Over a single coloured lamp on a robot's circuit board we need a cap that glows evenly and is seen from the side as well as from the front.

Take heights from the board's face, with the lamp at the centre. A cover lies over the board: its underside is at 2.1 mm, its outer face at 3.3 mm, and it has a round 13.4 mm hole above the lamp. The cap has to stand on the board and show through that hole, at least 4 mm proud. It goes in before the cover and must not come out afterwards, even when a child picks at it. Nothing else holds it.

Use is indoors, with knocks from handling. Quantity: 6,000 a year.

The cover can do the holding. I give the cap a skirt of 15.4 mm, a millimetre larger all round than the hole, and 1.9 mm high. That leaves 0.2 mm under the cover, so the cap is trapped without being squeezed onto the board.

Above the skirt it is 13 mm across, 0.2 mm clear of the hole on each side, and 8.8 mm high in all. So 5.5 mm stands proud, enough to be seen from the side.

It is moulded in whitish polycarbonate, which spreads the light and takes knocks better than a brittle clear plastic. The wall is 1.2 mm, with 1 degree of draft inside and out. The top edge has a 2 mm radius outside and 0.8 inside, which keeps the wall even round the corner. The mould parts at the skirt's foot, so the gate mark is hidden by the cover.

The model, in build123d:

```python
"""Light cap. Its skirt stands on the board, under the cover."""

from build123d import *

DRAFT = 1
LIGHT_T = 5.5
LIGHT_SKIN = 1.2
LIGHT_BOARD_T = 1
CAP_D = 13
CAP_TOP = 11
CAP_R = 2
CAP_SKIRT = 15.4


def discs(points, d, z=0):
    with BuildSketch(Plane.XY.offset(z)) as sketch:
        with Locations(*points):
            Circle(d / 2)
    return sketch.sketch


def edges_at(part, z):
    return part.edges().filter_by_position(Axis.Z, z - 0.01, z + 0.01)


height, skirt = CAP_TOP - LIGHT_SKIN - LIGHT_BOARD_T, LIGHT_T - 2 * LIGHT_SKIN - LIGHT_BOARD_T - 0.2
with BuildPart() as cap:
    extrude(discs([(0, 0)], CAP_D), height, taper=DRAFT)
    fillet(cap.edges().group_by(Axis.Z)[-1], CAP_R)
    extrude(discs([(0, 0)], CAP_SKIRT), skirt)
    extrude(discs([(0, 0)], CAP_D - 2 * LIGHT_SKIN), height - LIGHT_SKIN, taper=DRAFT, mode=Mode.SUBTRACT)
    fillet(edges_at(cap, height - LIGHT_SKIN), CAP_R - LIGHT_SKIN)

result = cap.part
```
